Upper deck of a six-armed drone's fuselage. It ties the six hinge brackets together and carries a folding aerial mast. Origin at the centre, nose toward -y. "Per arm" positions are (outward, sideways), repeated every 60 degrees from +x.

- Hinge brackets, per arm: 2.5 mm screws at (113.5, ±12) and (122, ±12). The bracket's front face is at 130; the folding arm passes just outside it.
- Standoffs, per arm: M2.5 at (98, ±33).
- Arm latch, per arm: M4 at (121, 0).
- Mast foot: M2.5 at (21, -70) and (43, -70).
- A round board cover, 64 mm across, must lift out through the middle.
- A cable comes up at (0, -91).
- At full thrust each bracket pushes inward with about 260 N.
- 1,500 a year.

The six brackets push inward against each other, so the plate works mostly in its own plane and can be thin. It is 2 mm phenolic laminate, routed. If four screws share one bracket's push, each hole bears 260 / (4 × 2.5 × 2) = 13 MPa.

The outline is six lobes that end at 129.7 mm, 0.3 mm behind the brackets' front faces, so an arm presses on its bracket and never on the laminate's edge.

A 68 × 74 mm opening in the middle passes the board cover. At the nose a 28 × 12 mm window lets the cable up. Five more windows of 16 × 40 mm lie between the arms; the sixth place is left solid apart from the cable's window, because the mast's foot stands there.

Screw holes are 2.7 mm and the latch holes 4.2 mm, which leaves play for six moulded brackets.

The model, in FreeCAD:

```python
"""Top plate."""

import FreeCAD as App
import Part
from FreeCAD import Vector
from math import cos, radians, sin, tan

PLATE_T = 2
ARM_ANGLES = (0, 60, 120, 180, 240, 300)
STOP_R = 130  # the bracket's face, on which thrust presses the root
BRACKET_SCREWS = [(x, y) for x in (113.5, 122) for y in (-12, 12)]
STANDOFFS = [(98, -33), (98, 33)]
LATCH_R = 121
MAST_AT = (32, -70)
MAST_SCREWS = [(-11, 0), (11, 0)]
CLEAR_25 = 2.7


def turn(point, angle):
    """A point turned about the origin. A corner's radius rides along."""
    x, y = point[:2]
    c, s = cos(radians(angle)), sin(radians(angle))
    return (x * c - y * s, x * s + y * c, *point[2:])


def shifted(points, by):
    return [(x + by[0], y + by[1]) for x, y in points]


def round_the_arms(points):
    return [turn(p, a) for a in ARM_ANGLES for p in points]


def outline(corners):
    """A face through corners (x, y, radius), given counterclockwise."""
    arcs = []
    for before, corner, after in zip(corners[-1:] + corners, corners, corners[1:] + corners[:1]):
        here = Vector(corner[0], corner[1], 0)
        back = (Vector(before[0], before[1], 0) - here).normalize()
        on = (Vector(after[0], after[1], 0) - here).normalize()
        radius, half = corner[2], back.getAngle(on) / 2
        start = here + back * (radius / tan(half))
        middle = here + (back + on).normalize() * (radius / sin(half) - radius)
        end = here + on * (radius / tan(half))
        arcs.append((start, middle, end))
    edges = []
    for arc, following in zip(arcs, arcs[1:] + arcs[:1]):
        edges.append(Part.Arc(*arc).toShape())
        edges.append(Part.LineSegment(arc[2], following[0]).toShape())
    return Part.Face(Part.Wire(edges))


def oblong(x0, x1, y0, y1, radius):
    return outline([(x0, y0, radius), (x1, y0, radius), (x1, y1, radius), (x0, y1, radius)])


def prism(face):
    """Extrudes a face through the plate's thickness."""
    return face.extrude(Vector(0, 0, PLATE_T))


def bores(d, at):
    return [Part.makeCylinder(d / 2, PLATE_T, Vector(p[0], p[1], 0)) for p in at]


lobe = [(103, -37, 8), (112, -20, 8), (STOP_R - 0.3, -18, 2), (STOP_R - 0.3, 18, 2), (112, 20, 8), (103, 37, 8)]
plate = prism(outline(round_the_arms(lobe)))

window = prism(oblong(74, 90, -20, 20, 5))
cuts = [window.rotated(Vector(0, 0, 0), Vector(0, 0, 1), a) for a in (30, 90, 150, 210, 330)]
cuts.append(prism(oblong(-14, 14, -97, -85, 5)))
cuts.append(prism(oblong(-34, 34, -34, 40, 8)))  # passes the board cover
cuts += bores(CLEAR_25, round_the_arms(BRACKET_SCREWS + STANDOFFS) + shifted(MAST_SCREWS, MAST_AT))
cuts += bores(4.2, round_the_arms([(LATCH_R, 0)]))

result = plate.cut(cuts)
Part.show(result)
```
